The rear half of a robot's body needs a yellow shell that comes off upward, past a fixed column, once forks, tote guides and front cover are off; 400 a year, with no expensive tool. In mm from the floor under the axle (x right, y rearward, z up): it meets the front cover at y 0 and ends above bumpers at z 45, in a body 484 wide and 684 long. Wheels of 160 turn at y 0, z 80, and move 3 up and down. Tote guides pass through the deck, at z 212, on feet at x ±179 to ±196, y ±33. Two M6 screws hold it on tabs at z 183, x ±80, y 282. The column's cap spans x ±51, y 337 to 434. Fork brackets move down beside it, at x ±52 to ±68 from y 333, and need 25 clear. A motor plug rises to z 190 at y 224 under a glued-on housing, 122 wide. Switches sit behind the left wall at y 144, z 160.

A shell this big at 400 a year points to vacuum forming: one cheap tool and ABS sheet, about 3 mm thick once formed, with every opening routed afterwards. The walls lean 2.5 degrees so that the shell leaves the tool.

The deck is at z 212. Along its middle a well, 292 mm wide, drops to z 186, so its 3 mm floor rests on the screw tabs. The screw holes are 10 mm wide, to leave float round a sleeve.

One opening solves column and forks. It is 206 mm wide from y 308 and runs out through the rear wall, so the shell comes straight down past the column. It stays 25 mm ahead of the fork brackets and 35 beside them. A narrower part, 100 mm wide, runs forward to y 186 for the motor's plug, and the housing hides it.

The wheel arches have a radius of 87, which leaves 4 mm when a wheel has moved 3. Windows let the guides' feet through with 1.5 mm all round, so the guides stand on the frame, not on the plastic. A 55 mm hole opens to the switches.

The part in build123d (millimetres):

```python
"""Rear cover."""

import math
from functools import cache
from build123d import *

BODY_W, BODY_L, BODY_R = 484, 684, 80  # at the covers' lower rim
RIM_Z, SHELF_Z, DECK_Z = 46, 173, 212
WALL, EDGE_R, SEAM = 3, 6, 2
DRAFT = 2.5  # to leave the forming tool
DECK_FRONT, DECK_R = -238, 22
FACET_X, FACET_Y, FACET_Z = 80, -317, 155  # the bevel along the shelf's front edge
WELL_X, WELL_Y, WELL_Z, WELL_DRAFT = 146, -14, 186, 6
ARCH_R = 87
NOTCH_X, NOTCH_Z = 56, 143  # a notch in the front cover, not cut here
SWITCH_Y = 144
SWITCH_Z = 160
SWITCH_CUP_D = 60
CUP_WALL = 2.5
HOUSING_Z = 231
TOWER_GAP_X, TOWER_GAP_Y, HATCH_X, HATCH_Y = 103, 308, 50, 186  # the covers end a finger's width short of the fork brackets' way
WELL_SCREW = (80, 282)
COVER_HOLE = 10
SPACER_R = 3.5
SPACER_GAP = 1.5
WHEEL_D = 160
AXLE_Z = WHEEL_D / 2
POST_X = 170
POST_FOOT_L = 26
POST_SPACER_Y = 33
POST_PAD_W = 7
SPACER_X = 24
SPACER_Y = (-56, -25)
X, Y, Z = Vector(1, 0, 0), Vector(0, 1, 0), Vector(0, 0, 1)
SIDES = (-1, 1)
ADD, CUT, KEEP = Mode.ADD, Mode.SUBTRACT, Mode.INTERSECT
SECTION = {"x": Plane.YZ, "y": Plane.XZ, "z": Plane.XY}


def outline(corners, plane=Plane.XY):
    """A sketch from corners (u, v) or (u, v, radius)."""
    with BuildSketch(mode=Mode.PRIVATE) as sketch:
        Polygon(*[c[:2] for c in corners], align=None)
        for u, v, radius in (c for c in corners if len(c) > 2 and c[2]):
            fillet(sketch.vertices().sort_by_distance((u, v, 0))[0], radius)
    return plane * sketch.sketch


def oblong(u0, u1, v0, v1, radius=0):
    return [(u0, v0, radius), (u1, v0, radius), (u1, v1, radius), (u0, v1, radius)]


def both_sides(half):
    """An outline that is symmetric about u = 0, from its right half."""
    return [*half, *[(-c[0], *c[1:]) for c in reversed(half)]]


def prism(axis, corners, start, end, mode=ADD):
    """Extrudes an outline along x (corners in y, z), y (x, z) or z (x, y)."""
    way = {"x": X, "y": Y, "z": Z}[axis]
    extrude(outline(corners, SECTION[axis]).moved(Location(way * start)), amount=end - start, dir=way, mode=mode)


def block(x0, x1, y0, y1, z0, z1, mode=ADD):
    with Locations(((x0 + x1) / 2, (y0 + y1) / 2, (z0 + z1) / 2)):
        Box(abs(x1 - x0), abs(y1 - y0), abs(z1 - z0), mode=mode)


def rounds(points, way, d, length, mode=ADD):
    with Locations(*[Plane(p, z_dir=way) for p in points]):
        Cylinder(d / 2, length, align=(Align.CENTER, Align.CENTER, Align.MIN), mode=mode)


def holes(points, way, d, depth):
    rounds(points, way, d, depth, CUT)


def mirrored(x, y, z):
    return [(s * x, y, z) for s in SIDES]


def lean(z):
    """How far the covers' wall has leaned in at that height."""
    return (z - RIM_Z) * math.tan(math.radians(DRAFT))


@cache
def skin(inset=0.0):
    """The body's outside, or the room that lies so far inside it. It runs on below the rim."""
    foot = RIM_Z - 26
    grow = -lean(foot) - inset
    x, y, r = BODY_W / 2 + grow, BODY_L / 2 + grow, BODY_R + grow
    front, edge_r = DECK_FRONT - lean(SHELF_Z) - grow, max(EDGE_R - inset, 1)
    with BuildPart() as deck:
        extrude(outline(both_sides([(x, front, DECK_R + grow), (x, y, r)]), Plane.XY.offset(foot)), amount=DECK_Z - inset - foot, taper=DRAFT)
        with BuildPart(mode=CUT) as well:
            floor = outline(oblong(-WELL_X - inset, WELL_X + inset, WELL_Y - inset, BODY_L, 10 + inset), Plane.XY.offset(WELL_Z - inset))
            extrude(floor, amount=40, taper=-WELL_DRAFT)
            fillet(well.edges().group_by(Axis.Z)[0], WALL + inset)
        brink = [e for e in deck.edges() if e.bounding_box().min.Z > WELL_Z - inset - 0.1 and e.bounding_box().min.Y > BODY_L / 2 - 12 - inset and abs((e @ 0.5).X) < WELL_X + 8]
        fillet({*deck.faces().sort_by(Axis.Z)[-1].edges(), *brink}, edge_r)
    with BuildPart() as body:
        extrude(outline(oblong(-x, x, -y, y, r), Plane.XY.offset(foot)), amount=SHELF_Z - inset - foot, taper=DRAFT)
        nose = -BODY_L / 2 + lean(FACET_Z)
        slope = (SHELF_Z - FACET_Z) / (FACET_Y - nose)
        drop = inset * math.hypot(1, slope)
        facet = [(nose - 10, FACET_Z - 10 * slope - drop), (FACET_Y + 10, SHELF_Z + 10 * slope - drop), (nose - 10, DECK_Z)]
        for s in SIDES:
            ramp = (Vector(0, -slope, 1).normalized() + X * s).normalized()  # the bevel runs out at 45 degrees
            with BuildPart(mode=CUT):
                prism("x", facet, s * NOTCH_X, s * BODY_W)
                split(bisect_by=Plane(Vector(s * (FACET_X + 4), FACET_Y, SHELF_Z) - ramp * inset, z_dir=ramp))
        fillet([e for e in body.edges() if e.bounding_box().min.Z > NOTCH_Z], edge_r)
        add(deck.part)
    return body.part


def wheel_arches():
    block(-BODY_W, BODY_W, -ARCH_R, ARCH_R, 0, AXLE_Z, CUT)
    holes([(-BODY_W, 0, AXLE_Z)], X, 2 * ARCH_R, 2 * BODY_W)


HATCH = both_sides([(HATCH_X, HATCH_Y, 6), (HATCH_X, TOWER_GAP_Y), (TOWER_GAP_X, TOWER_GAP_Y, 4.5), (TOWER_GAP_X, BODY_L / 2 + 10)])
STRIP_SPACER, POST_SPACER = (-SPACER_X, SPACER_X, *SPACER_Y), (POST_X + POST_PAD_W + 2, POST_X + POST_FOOT_L, -POST_SPACER_Y, POST_SPACER_Y)
STRIP_WINDOW, POST_WINDOW = (oblong(x0 - SPACER_GAP, x1 + SPACER_GAP, y0 - SPACER_GAP, y1 + SPACER_GAP, SPACER_R + SPACER_GAP) for x0, x1, y0, y1 in (STRIP_SPACER, POST_SPACER))
POST_WINDOWS = [[(s * x, s * y, r) for x, y, r in POST_WINDOW] for s in SIDES]

with BuildPart() as part:
    add(skin())
    add(skin(WALL), mode=CUT)
    block(-BODY_W, BODY_W, SEAM / 2, BODY_L, RIM_Z, HOUSING_Z, KEEP)
    wheel_arches()
    prism("z", HATCH, 0, DECK_Z, CUT)
    holes([(-BODY_W / 2, SWITCH_Y, SWITCH_Z)], X, SWITCH_CUP_D - 2 * CUP_WALL, 14)
    for window in POST_WINDOWS:
        prism("z", window, DECK_Z - 2 * WALL, DECK_Z, CUT)
    holes(mirrored(*WELL_SCREW, WELL_Z), -Z, COVER_HOLE, WALL)

result = part.part
```
